When a motor is stored or stands idle without its plug, lint and oil must stay out of the receptacle, and whatever covers it must not get lost. The receptacle has a 39 mm square flange, held by four M3 screws on a 31 mm square to a flat metal seat with an opening up to 34 mm wide, which comes within 3.5 mm of the screws' centres, and a round shell Ø30 whose top is 23.5 mm above that seat; the screws are tightened until 1.0 mm is left between flange and seat, a gap that must also be sealed to IP65 round the Ø25 barrel. It has to come off with oily fingers, and 40,000 a year are needed.

Two seals and a leash are wanted at one connector, so I mould all three as one piece in NBR, which stands oil.

- **Gasket:** 39 mm square with a Ø31 hole, 1.2 mm thick. The 1.0 mm gap squeezes it by a sixth, on at least 2.5 mm of seat between the opening and the gasket's outer edge, and on 3.5 - 1.7 = 1.8 mm between the opening and the Ø3.4 screw holes. The four screws pass through it, so it also anchors the leash.
- **Tether:** 8 mm wide and about 1.2 mm thick. It leaves the gasket at one side and curves up to the lid, so it bends easily and the cap can hang beside the plug.
- **Cap:** the skirt is Ø29.7 inside and grips the Ø30 shell by 0.3 mm over some 10 mm. Its lid is 2 mm thick and lands on the shell's top.
- **Grip for fingers:** a Ø40 brim stands over the Ø37 skirt, and a tab 8 mm wide reaches 27.5 mm from the centre, opposite the tether.

The part in CadQuery (millimetres):

```python
"""Cap. Dust cap, tether and the receptacle's gasket in one; z = 0 is the gasket's underside."""

from math import hypot
import cadquery as cq

CLEAR = {3: 3.4, 4: 4.5, 5: 5.5, 6: 6.6}  # ISO 273 clearance holes
GASKET_T = 1.2
GASKET_HOLE = 31
PLUG_FLANGE = 39
PLUG_FLANGE_R = 4
PLUG_SCREWS = 31
SHELL_D = 30
CAP_H, CAP_TOP_T, CAP_BRIM_D, CAP_SKIRT_D, CAP_SKIRT_H, CAP_GRIP = 25.6, 2, 40, 37, 14, 0.3
CAP_RING_D, CAP_RING_DEPTH, TAB_W, TAB_REACH, TETHER_W, TETHER_T, TETHER_REACH = (27, 31.5), 0.4, 8, 27.5, 8, 1.2, 27
CAP_BLEND_R, CAP_EDGE_R = 2.5, 0.5


def outline(corners, reach):
    """A side view through corners (y, z) or (y, z, radius), extruded by reach both ways."""
    body = cq.Workplane("YZ").polyline([c[:2] for c in corners]).close().extrude(reach, both=True)
    for y, z, *radius in corners:
        if radius:
            body = body.edges(cq.selectors.NearestToPointSelector((0, y, z))).fillet(radius[0])
    return body


brim, skirt, inside, under, hem = CAP_BRIM_D / 2, CAP_SKIRT_D / 2, (SHELL_D - CAP_GRIP) / 2, CAP_H - CAP_TOP_T, CAP_H - CAP_SKIRT_H
far, edge = -TETHER_REACH, -PLUG_FLANGE / 2

# Lid, pull tab and tether: from above they blend into the brim; from the side the tether bends down to the gasket
plan = (
    cq.Workplane("XY")
    .circle(brim)
    .extrude(CAP_H)
    .union(cq.Workplane("XY").slot2D(2 * TAB_REACH, TAB_W, 90).extrude(CAP_H))
    .union(cq.Workplane("XY").center(0, -(TETHER_REACH + 2) / 2).rect(TETHER_W, TETHER_REACH + 2).extrude(CAP_H))
    .edges("|Z")
    .filter(lambda e: abs(hypot(e.Center().x, e.Center().y) - brim) < 0.01 and abs(e.Center().x) < brim / 2)
    .fillet(CAP_BLEND_R)
)
side = [(TAB_REACH + 1, CAP_H), (far + 2, CAP_H, 6), (far - 0.8, CAP_H / 2, 22), (far + 3, 0, 4), (edge + 1, 0),
        (edge + 1, GASKET_T), (far + 3.9, GASKET_T, 3), (far - 0.8 + TETHER_T, CAP_H / 2, 21), (far + 3.1, under, 4), (TAB_REACH + 1, under)]
cap = (
    plan.intersect(outline(side, brim + 1))
    .edges()
    .filter(lambda e: abs(e.Center().z - CAP_H) < 0.01 and e.Center().y > 0)
    .fillet(CAP_EDGE_R)
)

skirt_wall = (
    cq.Workplane("XZ")
    .moveTo(inside, under)
    .lineTo(inside, hem + 1)
    .lineTo(inside + 0.7, hem)
    .lineTo(skirt - 0.6, hem)
    .tangentArcPoint((skirt, hem + 0.6), relative=False)
    .lineTo(skirt, under)
    .close()
    .revolve(360, (0, 0, 0), (0, 1, 0))
)
ring = (
    cq.Workplane("XY", origin=(0, 0, CAP_H - CAP_RING_DEPTH))
    .circle(CAP_RING_D[1] / 2)
    .circle(CAP_RING_D[0] / 2)
    .extrude(CAP_RING_DEPTH)
)
gasket = (
    cq.Workplane("XY")
    .rect(PLUG_FLANGE, PLUG_FLANGE)
    .extrude(GASKET_T)
    .edges("|Z")
    .fillet(PLUG_FLANGE_R)
    .cut(cq.Workplane("XY").circle(GASKET_HOLE / 2).extrude(GASKET_T))
    .cut(cq.Workplane("XY").rarray(PLUG_SCREWS, PLUG_SCREWS, 2, 2).circle(CLEAR[3] / 2).extrude(GASKET_T))
)

result = cap.union(skirt_wall).cut(ring).union(gasket)
```
